- Carries the foot of a leg linkage along a rail, pushed by a ball nut that may take thrust only.
- Datum: x = 0 at the linkage pivot, positive away from the hip; y from the middle; z from the bed.
- Rail inside: ±46 at z 8 to 25, where plastic sliders run; ±27.5 up to z 46; ±20.5 up to z 53.5. A cable trough fills y over 22 at z 33 to 41. Its flat cable, 2.5 × 0.3 mm, comes out of the linkage pin's end on that side, is stuck to the carriage at y 25.5, z 44.5, and rolls from there into the trough.
- Nut: axis z 26, 24 mm body from x -50 to -20. Its flange and cross block, 40 mm wide, fill x -60 to -38, with 10 mm square shoes at x -44, y ±20.5 to ±26.5. It floats 1 mm up and down, 0.4 mm sideways.
- Linkage blade: 6 mm thick, on an 8 mm pin at z 44 in bushes of 10 mm outside, flanges 1 mm. It sweeps x -46 to the foot end, above z 35 at the pin and above z 41 over the nut.
- A switch, with its face at y -24, z 40, needs a steel target 1 mm from it at x -31.
- Thrust 560 N, peak 900 N; 300 N down.
- 1,500 yearly.

Most of the shape is constant along the rail, so I extrude it in 6063, saw it 66 mm long and mill the rest. Wings reach y ±41.5 and carry the sliders on M3 screws. The body above narrows to ±19 and passes the cable trough. A ledge over the trough, out to y 26.5, carries the flat cable.

The hip end is milled to a fork. Upright slots of 10.1 mm take the shoes, so the nut pushes but can rise and fall. A 26 mm bore leaves the nut its 1 mm, and 20.4 mm to each prong leaves the cross block its 0.4 mm.

An 8.2 mm slot takes the blade between two bush flanges with 0.2 mm to spare. One 10 mm cross bore seats both bushes in line.

The pivot is 18 mm above the screw, so the peak tips the carriage with 900 × 0.018 = 16 N·m. Over the 66 mm length that is about 250 N at the ends. An M4 thread in the side takes a screw whose head is the switch's target.

The part in CadQuery (millimetres):

```python
"""Carriage. The nut lies clear in it, and drives it by two shoes that are free to rise and fall in the slots of its fork."""

import cadquery as cq

SIDES = (-1, 1)
PIVOT_Z = 44
SCREW_Z = 26
SCREW_D = 12
NUT_D = 24
NUT_L = 40
NUT_FLANGE_D = 40
NUT_FLANGE_T = 10
TRUNNION_X = -44
TRUNNION_T = 12
NUT_FLOAT, TRUNNION_PLAY = 1, 0.4  # of the nut in the carriage: up and down, and to each side
SHOE_W = 10
SHOE_SLOT_Z = 19.5
BUFFER_Z = 16.5
SENSOR_Z = 40
FLAG_X = -31
CARRIAGE_X0, CARRIAGE_X1, CARRIAGE_HALF, CARRIAGE_TOP = -57, 9, 19, 52
WING_Y, WING_Z0, WING_Z1 = 41.5, 11, 22
PRONG_Y, PRONG_TOP, LEDGE_Z, LEDGE_T = 26.5, 32, 44.5, 1.5
FORK_HALF, FORK_END = NUT_FLANGE_D / 2 + TRUNNION_PLAY, TRUNNION_X + TRUNNION_T / 2 + TRUNNION_PLAY
NUT_ROOM = TRUNNION_X - TRUNNION_T / 2 + NUT_L - NUT_FLANGE_T + 1 - CARRIAGE_X0
BLADE_SLOT_W, BLADE_SLOT_X, BLADE_SLOT_Z = 8.2, -42, 30
SLIDER_SCREWS = (-46, -2)
BLADE_BUSH = (8, 10, 6.5, 15)
TAP_DRILL = {3: 2.5, 4: 3.3, 5: 4.2, 6: 5}


def symmetric(*half):
    """An outline out of its right half."""
    return [*half, *[(-y, z) for y, z in half[::-1]]]


def prism(points, start, end):
    """Extrudes an outline along X."""
    return cq.Workplane("YZ", origin=(start, 0, 0)).polyline(points).close().extrude(end - start)


def rounded(body, radius, *corners):
    """Rounds the lengthwise edges at these corners, on both sides."""
    middle = (CARRIAGE_X0 + CARRIAGE_X1) / 2
    edges = [
        body.edges("|X").edges(cq.selectors.NearestToPointSelector((middle, side * y, z))).val()
        for y, z in corners
        for side in SIDES
    ]
    return body.newObject(edges).fillet(radius)


def facing(point, normal, x_dir=(1, 0, 0)):
    return cq.Workplane(cq.Plane(origin=point, xDir=x_dir, normal=normal))


def hole(body, place, d, depth):
    """A hole that goes down from the place."""
    return body.copyWorkplane(place).hole(d, depth)


def tapped(body, place, size, depth):
    """A blind thread, drilled 3 mm deeper."""
    body = hole(body, place, size, depth)
    return hole(body, place, TAP_DRILL[size], depth + 3)


carriage = prism(
    symmetric(
        (WING_Y, WING_Z0),
        (WING_Y, WING_Z1),
        (PRONG_Y, WING_Z1),
        (PRONG_Y, PRONG_TOP),
        (CARRIAGE_HALF, PRONG_TOP),
        (CARRIAGE_HALF, CARRIAGE_TOP),
    ),
    CARRIAGE_X0,
    CARRIAGE_X1,
)
carriage = rounded(carriage, 0.5, (WING_Y, WING_Z0), (WING_Y, WING_Z1), (PRONG_Y, PRONG_TOP))
carriage = rounded(carriage, 1, (PRONG_Y, WING_Z1), (CARRIAGE_HALF, PRONG_TOP), (CARRIAGE_HALF, CARRIAGE_TOP))

# The flat cable is stuck on the ledge.
ledge = (
    cq.Workplane(origin=(CARRIAGE_X0, CARRIAGE_HALF, LEDGE_Z - LEDGE_T))
    .box(CARRIAGE_X1 - CARRIAGE_X0, PRONG_Y - CARRIAGE_HALF, LEDGE_T, centered=False)
    .faces(">Y")
    .edges("|X")
    .fillet(0.5)
)
carriage = carriage.union(ledge)

mouth = facing((CARRIAGE_X0, 0, SCREW_Z), (-1, 0, 0), x_dir=(0, 1, 0))
carriage = hole(carriage, mouth, NUT_D + 2 * NUT_FLOAT, NUT_ROOM)
carriage = hole(carriage, mouth, SCREW_D + 2 * NUT_FLOAT + 1, CARRIAGE_X1 - CARRIAGE_X0)

fork = prism(
    symmetric((FORK_HALF, 0), (FORK_HALF, PRONG_TOP + 1), (WING_Y, PRONG_TOP + 1), (WING_Y, CARRIAGE_TOP)),
    CARRIAGE_X0,
    FORK_END,
)
shoe_slot = (
    cq.Workplane(origin=(TRUNNION_X, 0, SHOE_SLOT_Z))
    .slot2D(2 * PRONG_Y + SHOE_W + 0.1, SHOE_W + 0.1, 90)
    .extrude(PRONG_TOP)
)
blade_slot = (
    cq.Workplane(origin=(0, 0, BLADE_SLOT_Z))
    .slot2D(-2 * BLADE_SLOT_X + BLADE_SLOT_W, BLADE_SLOT_W)
    .extrude(CARRIAGE_TOP)
)
carriage = carriage.cut(fork).cut(shoe_slot).cut(blade_slot)

carriage = hole(carriage, facing((0, -CARRIAGE_HALF, PIVOT_Z), (0, -1, 0)), BLADE_BUSH[1], CARRIAGE_HALF + PRONG_Y)
for side in SIDES:
    for x in SLIDER_SCREWS:
        carriage = tapped(carriage, facing((x, side * WING_Y, BUFFER_Z), (0, side, 0)), 3, 8)
carriage = tapped(carriage, facing((FLAG_X, -CARRIAGE_HALF, SENSOR_Z), (0, -1, 0)), 4, 9.5)

result = carriage
```
